A hand-guided gripper has a handlebar at its rear, and this part joins the bar's two pivot cheeks to the end of the frame's arm. With the arm's axis as datum, the arm is a steel tube 50 mm wide and 30 mm high with 2 mm walls that meets one face, while the cheeks, each 6 mm thick and 32.6 mm apart, meet the other face from 60 mm below the axis to 15 mm above it. A 200 N push at the grips brings about 50 N m about the level cross axis and 60 N m about the vertical; the hall is dry, and 40 are needed a year.

The cheeks are 75 mm tall and the arm only 30 mm, so they can't be welded straight to it. A flat plate between them spreads the load and closes the tube.

- **Height:** 84 mm, from 64 mm below the arm's axis to 20 mm above. That leaves 4 to 5 mm beyond the cheeks for a fillet weld.
- **Width:** 56 mm. The cheeks measure 44.6 mm over their outsides and the arm 50 mm, so there is room to weld on both faces.
- **Thickness:** 6 mm, like the cheeks. Each cheek's middle lies under 5 mm from the middle of the arm's side wall, so the handlebar's load bends the plate little.

It is laser-cut from S235, with 3 mm corners, and powder-coated after welding. It needs no holes.

CAD program (CadQuery, mm):

```python
"""Rear plate. y points up; the origin lies 22 mm below the arm's axis, on the face that meets the arm."""

import cadquery as cq

BEAM = 50
GUSSET_T = 6


def slab(length, width, thick, corner=3):
    """A plate about the origin with rounded corners."""
    return cq.Workplane("XY").rect(length, width).extrude(thick).edges("|Z").fillet(corner)


result = slab(BEAM + 6, 84, GUSSET_T)
```
